Between a strain-wave reducer and the next link of a robot arm sits this flange, at the elbow. It passes 204 N m at peak. Datum is the reducer's output face. That face has a 64 mm bore, twelve M4 threads on a 74 mm circle, and between two of them a 4.05 mm dowel hole, 5 mm deep.

The link's socket starts 4 mm behind the datum: bore 98 mm, 10.5 mm deep, with eight radial countersunk M4 holes 5.5 mm from its mouth and, midway between two of them, a slot for a 4 mm pin. The reducer's outside is 110 mm. The joint's fixed housing, bored 110.1 mm, surrounds it and reaches 3 mm behind the datum; the flange turns inside.

In front of the datum, the motor shaft's 22 mm nose begins at 5.5 mm and turns fast inside a 22 × 28 × 4 seal. The reducer's wave generator turns with it: its face also begins at 5.5 mm, and has a recess round the nose, 36 mm wide and 4.5 mm deep. A 16 mm tube with a 1.5 mm wall runs back through the shaft and must turn with the flange. No grease may leave the reducer. No press force may cross the reducer's bearing. 100 a year.

All its faces are round and share one axis, so it is turned from 6061-T6 in two set-ups, then drilled and tapped in a jig.

A 6 mm disc takes the twelve screws. At about 6 kN each and a friction of 0.15, they hold 12 × 6,000 × 0.15 × 0.037 = 400 N m, nearly twice the peak. The dowel therefore only sets the angle. Its hole here is reamed to 3.99 mm, so it is pressed into the flange on the bench and merely slides into the reducer.

Toward the reducer, a 64 mm pilot carries an O-ring groove inside the screw circle. A 34 mm boss holds the shaft seal. Below it the tube is bonded in over 9.5 mm, against a lip.

Toward the link, a spigot of 97.9 mm enters the socket by 10 mm. Its rim is about 7.5 mm thick, enough for eight radial M4 threads and one 4 mm pin hole.

The model, in FreeCAD:

```python
"""Medium output flange. The datum, the reducer's output face, is z = -60; the reducer lies toward +z, the link toward -z."""

import math
import FreeCAD as App
import Part
from FreeCAD import Vector

SEAM_GAP = 1
FIT = 0.04
SCREWS = 8
OUTPUT_SCREWS = 12
MILLED_FIT = 0.1
PIN_ANGLE = 180
SEAL_W = 4
DOWEL_GRIP = 0.01  # an output flange is reamed so much under its m6 dowel
OUTPUT_PILOT = 4.5
CORD_GROOVE = (2, 1.15)
CLEAR = {4: 4.5}
Z = Vector(0, 0, 1)

# The joint module along z, from its branch's axis: output below, cap above
od, end, face = 120, 63, 72
spigot, seam_fit, rim = 98, MILLED_FIT, 7.5
gear = 110
out_pcd, out_bore = 74, 64
disc, screw = 6, 4
tube, nose_seal = (16, 1.5), (22, 28)

# The stations of its stack
band = face - od / 2 - 1
seam = -end - SEAM_GAP
out = -end + 3
nose_end = out + OUTPUT_PILOT + 1
hub_from = nose_end + 0.5 + SEAL_W


def polar(r, angle, z=0):
    return Vector(r * math.cos(math.radians(angle)), r * math.sin(math.radians(angle)), z)


def circle_of(pcd, count, z, first=0):
    return [polar(pcd / 2, first + 360 * k / count, z) for k in range(count)]


def sketch(points):
    """A closed outline of (radius, z). A third number chamfers that corner."""
    corners = []
    for k, (u, v, *size) in enumerate(points):
        corner = Vector(u, 0, v)
        if size:
            for near in (points[k - 1], points[(k + 1) % len(points)]):
                way = Vector(near[0], 0, near[1]) - corner
                way.normalize()
                corners.append(corner + way * size[0])
        else:
            corners.append(corner)
    return Part.Face(Part.makePolygon(corners + corners[:1]))


def spigot_outline(z):
    """From the inside of the rim round to the shoulder at z."""
    low, r = z - band + 1, spigot / 2 - seam_fit / 2
    return [(spigot / 2 - rim, low, 0.5), (r, low, 0.5), (r, z)]


def pilot_groove():
    """For the O-ring, which seals inside the ring of screws: diameter, and z from and to."""
    return out_bore - 2 * CORD_GROOVE[1], out + 1, out + 1 + CORD_GROOVE[0]


def output_outline():
    """Its pilot carries an O-ring, and its boss the seal that runs on the rotor shaft's nose; the centre tube is bonded in against a lip."""
    (d, wall), seal, back = tube, nose_seal[1] / 2, out - disc
    pilot, bore, pilot_end, top = out_bore / 2 - FIT / 2, d / 2 + MILLED_FIT / 2, out + OUTPUT_PILOT, hub_from - 1
    groove_d, z0, z1 = pilot_groove()
    return spigot_outline(seam) + [
        (gear / 2 - 0.5, seam), (gear / 2 - 0.5, out, 0.5), (pilot, out),
        (pilot, z0), (groove_d / 2, z0), (groove_d / 2, z1), (pilot, z1),
        (pilot, pilot_end, 0.5), (seal + 3, pilot_end), (seal + 3, top, 0.5),
        (seal, top, 0.5), (seal, top - SEAL_W), (bore, top - SEAL_W, 0.5), (bore, back + 1.5),
        (d / 2 - wall, back + 1.5), (d / 2 - wall, back, 0.8), (spigot / 2 - rim, back)]


def output_screws():
    return [Part.makeCylinder(CLEAR[screw] / 2, disc, p, Z) for p in circle_of(out_pcd, OUTPUT_SCREWS, out - disc)]


def output_pin():
    at = polar(out_pcd / 2, 180 / OUTPUT_SCREWS, out - disc)
    return Part.makeCylinder((screw - DOWEL_GRIP) / 2, disc, at, Z)


def spigot_hole(angle):
    """Threads are plain, at the major diameter."""
    return Part.makeCylinder(screw / 2, rim + 1, polar(spigot / 2, angle, seam - band / 2), -polar(1, angle))


def spigot_holes():
    """The pin clocks the seam, and carries torque beside the screws."""
    return [spigot_hole(360 * (k + 0.5) / SCREWS) for k in range(SCREWS)] + [spigot_hole(PIN_ANGLE)]


flange = sketch(output_outline()).revolve(Vector(0, 0, 0), Z, 360)
result = flange.cut(output_screws() + [output_pin()] + spigot_holes())
Part.show(result)
```
